This is the floor of a six-legged walking robot's body; we need one a year. Datum: the body's centre, x across, y towards the cable end.

- Six leg pivots, 4.7 mm studs that turn in this plate, at x ±50, y -150, 0 and 150. Each can push sideways with 22 N.
- Six posts above, taking M5 screws from below, at (0, ±187), (±32, -74) and (±24, 74).
- A battery, 88 x 30 x 22 mm and 118 g, lies across the body at (0, -51). Two 10 mm straps at x ±18 go round its girth and one over its ends. It slides out sideways.
- Its socket, 15.5 mm wide, faces -x at (-34, -91), under a 3.6 mm cable tie.

Follow the plate above: 410 mm long, 160 wide for 50 mm at each leg row, 45-degree corners of 30 mm, 100 wide between rows. Keep it light, and let fingers reach the wiring from below.

Everything here is a hole or an edge in one plane, so the plate is laser-cut from 2.5 mm ABS sheet.

The pivot holes are 5 mm, 0.3 mm over the studs. Bearing pressure is 22 N / (4.7 x 2.5 mm) = 1.9 MPa, low enough for ABS to serve as the bearing itself. Post holes are 5.5 mm for M5.

Six windows down the middle take out about 12,600 mm², or 33 g, and give access to the wiring. Their corners have 8 mm radii, and at least 7 mm of plate stays between neighbouring windows. They keep to the middle, so the pivots have 13 mm or more of solid plate beside them.

Straps and tie pass through pairs of slots 3.5 mm wide, each 1.4 mm longer than its strap is wide. The slots start 1.5 mm inside the edge of what they hold, so the straps draw down tight round its rounded edges.

The model, in build123d:

```python
"""Bottom plate."""

from build123d import *

SHEET = 2.5
M5_CLEAR = 5.5
PIVOT_HOLE = 5
HIP_X = 50
HIP_PITCH = 150
HIP_ROWS = (-HIP_PITCH, 0, HIP_PITCH)
PLATE_W = 160
WAIST_W = 100
OCTAGON_SIDE = 50
CORNER_CUT = (PLATE_W - WAIST_W) / 2
POST_X, POST_Y, END_POST_Y = 32, 74, 187
FAR_POST_X = 24  # these two posts stand under a circuit board on the plate above
POSTS = [(0, -END_POST_Y), (-POST_X, -POST_Y), (POST_X, -POST_Y), (-FAR_POST_X, POST_Y), (FAR_POST_X, POST_Y), (0, END_POST_Y)]
WINDOWS = [  # y, width, length: they lighten the bottom plate and give a way to the leads
    (-136, 68, 56), (-88, 40, 24), (-15, 42, 22), (34, 68, 52), (77, 28, 20), (132, 42, 76)]
WINDOW_CORNER = 8
PACK = (88, 30, 22)  # it lies across the body, between the near posts and the middle hips
PACK_Y = -51
PACK_EDGE = 1.5
XT60 = (15.5, 16, 8)
XT60_AT = (-34, -91)
XT60_WAIST = 0.5  # the tie lies in its finger recesses
TIE_W = 3.6
STRAP_W, STRAP_X = 10, 18  # two straps go round the pack's girth, a third over its ends
TIE_SLOT, TIE_PLAY = 3.5, 1.4
TIES = [  # place, turn, width of what is tied, width of the tie
    *[((side * STRAP_X, PACK_Y), 90, PACK[1], STRAP_W) for side in (-1, 1)], ((0, PACK_Y), 0, PACK[0], STRAP_W), (XT60_AT, -90, XT60[0] - 2 * XT60_WAIST, TIE_W)]
LEGS = {  # side, row, swing towards the cable end
    "right near": (1, HIP_ROWS[0], 1), "right middle": (1, HIP_ROWS[1], 0), "right far": (1, HIP_ROWS[2], 1),
    "left near": (-1, HIP_ROWS[0], -2), "left middle": (-1, HIP_ROWS[1], 1), "left far": (-1, HIP_ROWS[2], 2)}


def plate_outline():
    """Three stretched octagons in a row, joined by two waists."""
    side, end = OCTAGON_SIDE / 2, OCTAGON_SIDE / 2 + CORNER_CUT
    right = [(x, row + y) for row in HIP_ROWS for x, y in ((WAIST_W / 2, -end), (PLATE_W / 2, -side), (PLATE_W / 2, side), (WAIST_W / 2, end))]
    return right + [(-x, y) for x, y in reversed(right)]


def hips():
    return [(side * HIP_X, row) for side, row, _ in LEGS.values()]


with BuildPart() as plate:
    with BuildSketch():
        Polygon(*plate_outline(), align=None)
        for y, width, length in WINDOWS:
            with Locations((0, y)):
                RectangleRounded(width, length, WINDOW_CORNER, mode=Mode.SUBTRACT)
        for at, turn, held, width in TIES:
            with Locations(Location(at, turn)):
                with GridLocations(held - 2 * PACK_EDGE + TIE_SLOT, 0, 2, 1):
                    Rectangle(TIE_SLOT, width + TIE_PLAY, mode=Mode.SUBTRACT)
    extrude(amount=SHEET)
    for places, size in ((hips(), PIVOT_HOLE), (POSTS, M5_CLEAR)):
        with Locations(*places):
            Hole(size / 2)

result = plate.part
```
